A humanoid's head needs a bone that joins its nodding drive to the camera, face and helmet, 150 a year, with up to 12 N m at the drive and knocks when the robot falls. From the nodding axis in the head's middle plane, with x forward, y to the left and z up, the drive's output faces left at y = 19, with a 20 mm pilot bore, four M2.5 threads and two 2 mm dowels on a 14.4 mm circle, and leads come out through its centre; the fixed neck round it has a 29 mm opening there and reaches y = 22.7 and 30 mm from the axis, but from z = -16 down it stands out to y = 29. The head nods 40° either way. The camera's back is at x = 78 with two M2.5 threads at y = ±13, z = 68, the face screws on with 2.9 mm tapping screws at y = ±13, z = 57, and the helmet's sides meet the bone with M3 screws at y = ±28, x = 4, at z = 55 and 69.

The drive has its output on one side only, so the bone starts there: a 5 mm plate at y = 23 to 28, just clear of the neck, with a hub that reaches in to the drive. Even at full nod the plate dips no more than 15 mm below the axis, 1 mm above the step where the neck widens. A 6.5 mm hole in the hub passes the leads. A window lightens the plate.

Two bars cross the head from this plate, well above the neck's reach. The rear one, 10 × 24 mm, ends at y = ±28 and holds the helmet from both sides, so a knock on the right still finds metal. The front one, 8 × 20 mm, takes camera and face on four screws from behind, where no head shows. The rear bar would block the screwdriver, so it has four 5.5 mm holes in line with them.

I mill it in one piece from 7075; bolted bars could shift the camera after a fall.

CAD program (build123d, mm):

```python
"""Head frame."""

import math
from collections import namedtuple
from build123d import *

X, Y, Z = Vector(1, 0, 0), Vector(0, 1, 0), Vector(0, 0, 1)
ADD = Mode.ADD
CUT = Mode.SUBTRACT
Metric = namedtuple("Metric", "pitch clear head key sink")  # pitch, clearance hole, ISO 4762 head and key, ISO 10642 head
M = {2: Metric(0.4, 2.4, 3.8, 1.5, 0), 2.5: Metric(0.45, 2.9, 4.5, 2, 0), 3: Metric(0.5, 3.4, 5.5, 2.5, 6.72),
     4: Metric(0.7, 4.5, 7, 3, 8.96), 5: Metric(0.8, 5.5, 8.5, 4, 11.2)}
SLIP = 0.04
HEAD_Z = 66


def mirrored(thing, hand=-1):
    """A point, direction or plane of a left limb, as the right limb has it."""
    if isinstance(thing, Plane):
        return Plane(*(mirrored(v, hand) for v in (thing.origin, thing.x_dir, thing.z_dir)))
    x, y, z = Vector(thing)
    return Vector(x, hand * y, z)


def facing(origin, z, x=None):
    """The plane through a point that looks along z."""
    return Plane(origin=Vector(origin), z_dir=Vector(z), x_dir=Vector(x) if x is not None else None)


def side(y):
    """The plane at y on which (u, v) is (x, z); it looks toward -y."""
    return Plane.XZ.offset(-y)


def ring_of(count, radius, first=0.0):
    return [(radius * math.cos(a), radius * math.sin(a)) for a in (math.radians(first + 360 * k / count) for k in range(count))]


def upward(face):
    return face if face.normal_at().Z > 0 else -face


def outline(*corners):
    """A face from its corners (u, v), or (u, v, radius) where a corner is rounded."""
    edges, ends = [], []
    for k, corner in enumerate(corners):
        p, a, b = (Vector(*c[:2]) for c in (corner, corners[k - 1], corners[(k + 1) % len(corners)]))
        if len(corner) == 2:
            ends.append((p, p))
            continue
        u, v = (a - p).normalized(), (b - p).normalized()
        half = math.radians(u.get_angle(v)) / 2
        reach, middle = corner[2] / math.tan(half), p + (u + v).normalized() * corner[2] * (1 / math.sin(half) - 1)
        ends.append((p + u * reach, p + v * reach))
        edges.append(Edge.make_three_point_arc(ends[-1][0], middle, ends[-1][1]))
    edges += [Edge.make_line(a[1], b[0]) for a, b in zip(ends, ends[1:] + ends[:1]) if (a[1] - b[0]).length > 1e-5]
    return upward(Face(Wire(edges)))


def oblong(u0, u1, v0, v1, radius=0):
    return outline(*((u, v, radius) if radius else (u, v) for u, v in ((u0, v0), (u1, v0), (u1, v1), (u0, v1))))


def turned(profile, plane=Plane.XY):
    """A solid of revolution about the plane's z from its half section (radius, z), or (radius, z, corner radius)."""
    return plane * Solid.revolve(Plane.XZ * outline(*profile), 360, Axis.Z)


def pad(plane, face, z0, z1, mode=ADD):
    """Extrudes a sketch between two heights over its plane."""
    with BuildSketch(plane.offset(z0)) as sketch:
        add(face)
    extrude(sketch.sketch, amount=z1 - z0, dir=plane.z_dir, mode=mode, clean=False)


def pocket(plane, face, z0, z1):
    pad(plane, face, z0, z1, CUT)


def bores(plane, spots, profile, mode=CUT):
    """The same turned hole, or boss, at each spot of a plane."""
    tool = turned([(0, profile[0][1]), *profile, (0, profile[-1][1])])
    add([plane.location * Pos(*spot) * tool for spot in spots], mode=mode, clean=False)


def holes(plane, spots, d, z0, z1):
    bores(plane, spots, [(d / 2, z0), (d / 2, z1)])


def tapped(plane, spots, m, depth, through=False, lead=0.5):
    """Tapped holes down from the plane; a blind one is drilled three pitches deeper."""
    core, floor = (m - M[m].pitch) / 2, depth + 3 * M[m].pitch
    bores(plane, spots, [(m / 2, lead), (m / 2, -depth)] + ([] if through else [(core, -depth), (core, -floor)]))


Screws = namedtuple("Screws", "kind m length plane spots grip through", defaults=(0,))
TAPPING = {2.2: Metric(0.8, 2.6, 4.2, 1.7, 1.83), 2.9: Metric(1.1, 3.4, 5.5, 2.3, 2.41), 4.2: Metric(1.4, 4.5, 8, 3.3, 3.1)}  # pitch, clearance hole, head, pilot hole, head height


def sizes_of(s):
    return (TAPPING if s.kind == "TAPPING" else M)[s.m]


def sink(s, reach=0.1):
    """Cuts the holes for a set of screws in the piece under their heads, open this far above them."""
    t = sizes_of(s)
    clear, floor = t.clear / 2, -s.grip - s.through - 0.1
    if s.kind == "ISO10642":
        wide = t.sink / 2
        bore = math.ceil(2 * t.sink + 0.4) / 4
        above = [(bore, reach), (bore, bore - wide)] if reach > 1 else [(wide + reach, reach)]
        bores(s.plane, s.spots, [*above, (clear, clear - wide), (clear, floor)])
    else:
        wide = math.ceil(2 * t.head + 0.6) / 4
        bores(s.plane, s.spots, [(wide, reach), (wide, 0), (clear, 0), (clear, floor)])


def takes(s, through=0.0):
    """Cuts the holes that hold them: tapped, right through a wall of the given thickness, or pilot holes for tapping screws."""
    start = s.grip + s.through
    if s.kind == "TAPPING":
        holes(s.plane, s.spots, TAPPING[s.m].key, -s.length - 0.8, 0.1 - start)
    else:
        tapped(s.plane.offset(-start), s.spots, s.m, through or s.length - start + 1, bool(through), 0.1)


Core = namedtuple("Core", "tube journal seat bearing rotor_bore board cable plug bulk leads lead_hole track lines lip")
LARGE = Core(tube=12, journal=15, seat=24, bearing="6802", rotor_bore=18, board=56, cable=5.4, plug=(15, 23, 12), bulk=[(-12, 4.8), (-12, -4.8)],
             leads=[(-5.3, 19.4), (-23.6, -1.3), (-5.3, -19.4), (-18, -15)], lead_hole=3.6, track=10.25, lines=800, lip=2.2)
SMALL = Core(tube=7, journal=10, seat=19, bearing="6800", rotor_bore=13, board=35, cable=4, plug=(12, 17, 10), bulk=[(-10.6, 0)],
             leads=[(-7.6, 11.4), (-15.8, -0.1), (-7.6, -11.4), (-14, -7.3)], lead_hole=2.2, track=8, lines=625, lip=1.2)
MID_WALL = 2
END_TURN = 4
ELECTRONICS = 11
PILOT = 2
GEAR_WEB = 1.3
PLANET_PLAY = 0.3
EFFICIENCY = 0.87
GEAR_LUG = (7, 1.3)


class Gears(namedtuple("Gears", "module sun planet step count")):
    """A compound planetary stage of the Wolfrom kind, by its teeth: the sun rolls stepped planets in a fixed ring, and their smaller step turns the output ring."""
    fixed = property(lambda g: g.sun + 2 * g.planet)
    output = property(lambda g: g.sun + g.planet + g.step)
    ratio = property(lambda g: round((1 + g.fixed / g.sun) / (1 - g.fixed * g.step / (g.output * g.planet)), 2))

    def radius(self, teeth):
        return self.module * teeth / 2


class Module(namedtuple("Module", "name core d roller gears gear_l stator_d rotor_d motor_l motor_peak ring count ring_m ring_r hub_d hub_m hub_r pin cap_m")):
    """roller: the output bearing's bore, outside and width; ring: the thickness of the plate that it is bolted to;
    motor_peak: N m, at 80 kPa of shear on the rotor."""
    peak = property(lambda s: round(s.motor_peak * s.gears.ratio * EFFICIENCY))  # N m at the output
    gear_d = property(lambda s: s.roller[1] - 3)
    back = property(lambda s: s.roller[2] + s.core.lip)  # depth of the flange's back
    rows = property(lambda s: (a := s.back + GEAR_WEB, (a + s.wall) / 2, s.wall))  # the depths that bound the two rows of teeth
    sun = property(lambda s: (s.rows[1] + PLANET_PLAY + 0.1, s.wall - 0.5))  # it lies within the planets' large row, and their small step passes in front of it
    race_r = property(lambda s: (s.roller[0] + s.roller[1]) / 4)  # of the rollers' track
    r = property(lambda s: (s.d - SLIP) / 2)  # slips into a seat of d
    wall = property(lambda s: s.roller[2] + s.gear_l)  # depth of the mid wall
    length = property(lambda s: s.wall + MID_WALL + s.motor_l + 1)  # of the housing
    overall = property(lambda s: s.length + ELECTRONICS)
    stack = property(lambda s: (s.wall + MID_WALL + 0.5 + END_TURN, s.length - 0.5 - END_TURN))
    ring_spots = property(lambda s: ring_of(s.count, s.ring_r, 180 / s.count))
    hub_spots = property(lambda s: ring_of(s.count, s.hub_r, 180 / s.count))
    pin_spots = property(lambda s: ring_of(s.count // 2, s.hub_r, 360 / s.count))
    lug_spots = property(lambda s: ring_of(s.count, s.gear_d / 2 + GEAR_LUG[1] - GEAR_LUG[0] / 2))
    cap_spots = property(lambda s: ring_of(3, (s.d + s.stator_d) / 4, 60))
    dowel_spots = property(lambda s: ring_of(3, s.ring_r) if s.core is LARGE else [])
    cover_spots = property(lambda s: ring_of(3, (s.d + s.stator_d) / 4, 24))
    board_spots = property(lambda s: ring_of(2, s.core.board / 2 - 3, 90))
    hub_grip = property(lambda s: PILOT + (3 if s.core is LARGE else 4))  # under the heads of the output screws, down to the pilot's end
    hub_bore = property(lambda s: 13 if s.core is LARGE else 9 if s.count > 4 else 6.5)
    ring_screw = property(lambda s: 12 if s.ring_m == 4 else 10 if s.ring > 3.5 else 8)
    cable_depth = property(lambda s: s.length + (19 if s.core is LARGE else 16))  # where the harness leaves the plug


MOD_D = Module("D", SMALL, 46, (20, 36, 8), Gears(0.4, 32, 19, 17, 6), 8, 38, 23, 16, 0.5, 3.5, 4, 3, 20.5, 24, 2.5, 7.2, 2, 2)


def hub_for(s, plane, top, reach=0.1, sunk=True):
    """Gives a link its hub on a module's output: a pilot in the bearing's bore, dowel holes, screws, and the harness's way."""
    pilot = (s.roller[0] - SLIP) / 2
    bores(plane, [(0, 0)], [(pilot, -PILOT), (pilot, 0), (s.hub_d / 2, 0), (s.hub_d / 2, top)], ADD)
    holes(plane, [(0, 0)], s.hub_bore, -PILOT - 0.1, top + reach)
    holes(plane, s.pin_spots, s.pin + 0.05, -PILOT - 0.1, top + reach)
    if sunk:
        sink(hub_screws(s, plane), top + reach + PILOT - s.hub_grip)
    else:
        holes(plane, s.hub_spots, M[s.hub_m].clear, -PILOT - 0.1, top + reach)


def hub_screws(s, plane, top=None):
    """Sunk in the hub, or with their heads on its top."""
    grip = top + PILOT if top else s.hub_grip
    length = max(stock for stock in range(8, 24, 2) if stock <= grip - PILOT + s.roller[2] + 1)
    return Screws("ISO4762", s.hub_m, length, plane.offset(grip - PILOT), s.hub_spots, grip)


HEAD_SEAT = facing((0, 19, HEAD_Z), Y, -Z)
HEAD_HUB = facing((0, HEAD_SEAT.origin.Y, 0), Y, Z)
HEAD_PLATE = (23, 28)
EAR = (4, 62)
EAR_SCREWS = Screws("ISO4762", 3, 10, facing((EAR[0], HEAD_PLATE[1] + 3, EAR[1]), Y, Z), [(-7, 0), (7, 0)], 3)
HEAD_EYE = facing((90, 0, 68), X, Y)
EYE_SCREWS = Screws("ISO4762", 2.5, 12, facing((70, 0, 68), -X, Y), [(-13, 0), (13, 0)], 8)
VISOR_SCREWS = EYE_SCREWS._replace(kind="TAPPING", m=2.9, length=16, spots=[(-13, 11), (13, 11)])

eye = HEAD_EYE.origin - X * 12
with BuildPart() as part:
    pad(side(0), outline((-13, -13, 12), (8, -13, 9), (eye.X, eye.Z - 15), (eye.X, eye.Z + 6), (EAR[0] - 6, EAR[1] + 13), (-13, 20, 30)), -HEAD_PLATE[1], -HEAD_PLATE[0])
    pocket(side(0), outline((16, 20, 5), (58, 64, 5), (16, 64, 5)), -30, 0)
    pad(side(0), oblong(EAR[0] - 5, EAR[0] + 5, EAR[1] - 12, EAR[1] + 12, 3), -HEAD_PLATE[0], HEAD_PLATE[1])
    pad(side(0), oblong(eye.X - EYE_SCREWS.grip, eye.X, eye.Z - 15, eye.Z + 5), -HEAD_PLATE[0], HEAD_PLATE[0])
    hub_for(MOD_D, HEAD_HUB, HEAD_PLATE[1] - HEAD_HUB.origin.Y)
    for screws in (EYE_SCREWS, VISOR_SCREWS):
        holes(screws.plane, screws.spots, sizes_of(screws).clear, -9, 1)
        holes(screws.plane, screws.spots, 5.5, 55, 75)  # the driver's way through the cross bar
    for plane in (EAR_SCREWS.plane, mirrored(EAR_SCREWS.plane)):
        takes(EAR_SCREWS._replace(plane=plane))

result = part.part
```
